Each tail boom of a drone plugs into a nylon socket at the rear of the body. Two ribs hold that socket, one on each side; this is the outboard one. The same piece serves left and right, 120 a year.

Datum: the boom's axis, and the rear face of the body's rear cross frame. That frame is 3 mm thick. The socket has a flat facing the rib, 12.35 mm from the axis, about 7 mm high and 82 mm long, ending about 5 mm behind the frame. Body skins lie above and below. At the frame they are about 45 mm apart inside, and they close to about 10 mm at 87 mm behind it.

The tail loads each boom with 25 N, up or down, 513 mm behind the frame. The inboard rib takes half. Everything here is bonded; the inside stays dry.

The rib turns a boom's bending into shear in the skins, so it needs long glue lines more than thickness. Plywood 3 mm thick, cut by laser, bonds well to nylon and skins, and its curved edges cost nothing extra.

It runs 87 mm back from the cross frame, the whole length of the socket's flat, and tapers with the skins from about 45 to 10 mm. Its edges stay one 0.15 mm glue line inside them. At its rear end the boom brings 25 × 0.426 = 10.7 N m, half of it to this rib. If the flat alone passed that on, its 82 × 7 mm bond would see about 0.7 MPa, which epoxy carries easily.

One tab, 12 mm high and 3 mm long, goes through the cross frame at the height of the boom's axis and sets the rib's place. There are no lightening holes in so small a piece. It has no handed features, so it serves the other side the same way up and with its tab forward, its other face to the socket.

The part in CadQuery (millimetres):

```python
"""Outer boom rib, lying flat: x runs forward and y up, from the aircraft's origin.

The boom's axis is at y = 339, and the cross frame's rear face at x = -198.
"""

import math
import cadquery as cq

SKIN = 1.2
PLY = 3
TAB = 12
BOND = 0.15
RIM_BOND = 0.19
CHORD_Z = 339
ROOT_Y = 338
BODY_ROWS = (
    (0, 390, -340, 106, -50, 112, -20, 1),
    (40, 376, -337, 102, -48, 110, -18, 1),
    (70, 345, -330, 95, -43, 107, -12, 0.9),
    (92, 305, -321, 86, -38, 103, 0, 0.7),
    (112, 252, -308, 73, -32, 96, 15, 0.5),
    (130, 211, -294, 60, -28, 88, 30, 0.3),
    (150, 195, -275, 49, -24, 80, 45, 0.15),
    (180, 187, -248, 42, -20, 75, 60, 0.05),
    (230, 186, -216, 40, -16, 74, 72, 0),
    (280, 188, -199, 40, -14, 74, 74, 0),
    (ROOT_Y, 190, -193, 40, -14, 74, 74, 0),
)
BOOM_Y = 96
SOCKET_FLATS, BOOM_RIB_END = 24.7, -285  # a rib is bonded to each side of a body socket
REAR_FRAME_X = -196.5


def spaced(start, end, count):
    return [start + (end - start) * k / count for k in range(count + 1)]


def bending(rows):
    """Second derivatives of the fair curves (natural splines) through each column of the rows."""
    steps = [b[0] - a[0] for a, b in zip(rows, rows[1:])]
    columns = []
    for c in range(1, len(rows[0])):
        rates = [(b[c] - a[c]) / h for a, b, h in zip(rows, rows[1:], steps)]
        carry, value = [0.0], [0.0]
        for g, h, p, q in zip(steps, steps[1:], rates, rates[1:]):
            pivot = 2 * (g + h) - g * carry[-1]
            value.append((6 * (q - p) - g * value[-1]) / pivot)
            carry.append(h / pivot)
        second = [0.0]
        for k, v in zip(carry[::-1], value[::-1]):
            second.append(v - k * second[-1])
        columns.append(second[::-1])
    return columns


def both_sides(rows):
    return (*((-r[0], *r[1:]) for r in rows[:0:-1]), *rows)


BODY = both_sides(BODY_ROWS)
BODY_BENDING = bending(BODY)


def row_at(station):
    """The sizes at a station between the rows."""
    k = min(max(sum(r[0] <= station for r in BODY) - 1, 0), len(BODY) - 2)
    step = BODY[k + 1][0] - BODY[k][0]
    b = (station - BODY[k][0]) / step
    a = 1 - b
    return [a * low + b * high + ((a ** 3 - a) * m[k] + (b ** 3 - b) * m[k + 1]) * step ** 2 / 6
            for low, high, m in zip(BODY[k][1:], BODY[k + 1][1:], BODY_BENDING)]


def foil_height(x, y, side):
    """Height of the body's back (side 1) or belly (side -1). Its trailing edge is two skins and a glue line thick."""
    nose, tail, back, belly, back_x, belly_x, share = row_at(y)
    crest, crest_x = (back, back_x) if side > 0 else (belly, belly_x)
    if x < crest_x:
        edge = side * (SKIN * (1 - 0.1 * share ** 2 * (side > 0)) + RIM_BOND / 2)
        t, reflex = (crest_x - x) / (crest_x - tail), 0.5 + share * (-0.5 if side > 0 else 0.9)
        return CHORD_Z + crest + (edge - crest) * t * t * (1 + reflex * (1 - t))
    round_nose = math.sqrt(max(1 - ((x - crest_x) / (nose - crest_x)) ** 2, 0))
    point = (1 - share) * (1 - (back - belly) / 2 / abs(crest)) + share * (0.45 if side > 0 else 0.32)
    return CHORD_Z + crest * round_nose * (1 - point + point * round_nose)


def skin_point(y, u, side):
    """A point of the back or belly, from its leading edge (u = 0) to its trailing edge (u = 1)."""
    nose, tail = row_at(y)[:2]
    x = nose + (tail - nose) * (1 - math.cos(u * math.pi / 2))
    return complex(x, foil_height(x, y, side))


def sunk(y, u, side, depth):
    """The point that lies a depth under a skin, in the plane of its station."""
    along = skin_point(y, u + 1e-4, side) - skin_point(y, u - 1e-4, side)
    inward = along / abs(along) * 1j * side
    drift = ((skin_point(y + 0.2, u, side) - skin_point(y - 0.2, u, side)) / inward).real / 0.4
    return skin_point(y, u, side) + inward * depth * math.hypot(1, drift)


def skin_height(x, y, side, depth=0.0):
    """Height of the face that lies a depth under the body's back or belly."""
    nose, tail = row_at(y)[:2]
    above = x
    for _ in range(5):
        u = max(math.acos(min(1 - (nose - above) / (nose - tail), 1)) * 2 / math.pi, 0.001)
        found = sunk(y, u, side, depth)
        above += x - found.real
    return found.imag


def web_edge(y, rear, front, side):
    """Points (x, z) of the upper or lower edge of a rib at y, a glue line inside the skin."""
    shares = [(1 - math.cos(t)) / 4 + t / math.pi / 2 for t in spaced(0, math.pi, 28)]
    return [(x, side * min(side * skin_height(x, face_y, side, SKIN + BOND)
                           for face_y in (y - PLY / 2, y + PLY / 2)))
            for x in (rear + (front - rear) * t for t in shares)]


BOOM_RIB_Y = [BOOM_Y + way * (SOCKET_FLATS / 2 + BOND + PLY / 2) for way in (-1, 1)]
y = BOOM_RIB_Y[1]

front = REAR_FRAME_X - PLY / 2
tab_end = REAR_FRAME_X + PLY / 2
upper, lower = (web_edge(y, BOOM_RIB_END, front, side) for side in (1, -1))

result = (
    cq.Workplane("XY")
    .moveTo(*upper[0])
    .spline(upper[1:], includeCurrent=True)
    .lineTo(front, CHORD_Z + TAB / 2)
    .lineTo(tab_end, CHORD_Z + TAB / 2)
    .lineTo(tab_end, CHORD_Z - TAB / 2)
    .lineTo(front, CHORD_Z - TAB / 2)
    .lineTo(*lower[-1])
    .spline(lower[-2::-1], includeCurrent=True)
    .close()
    .extrude(PLY / 2, both=True)
)
```
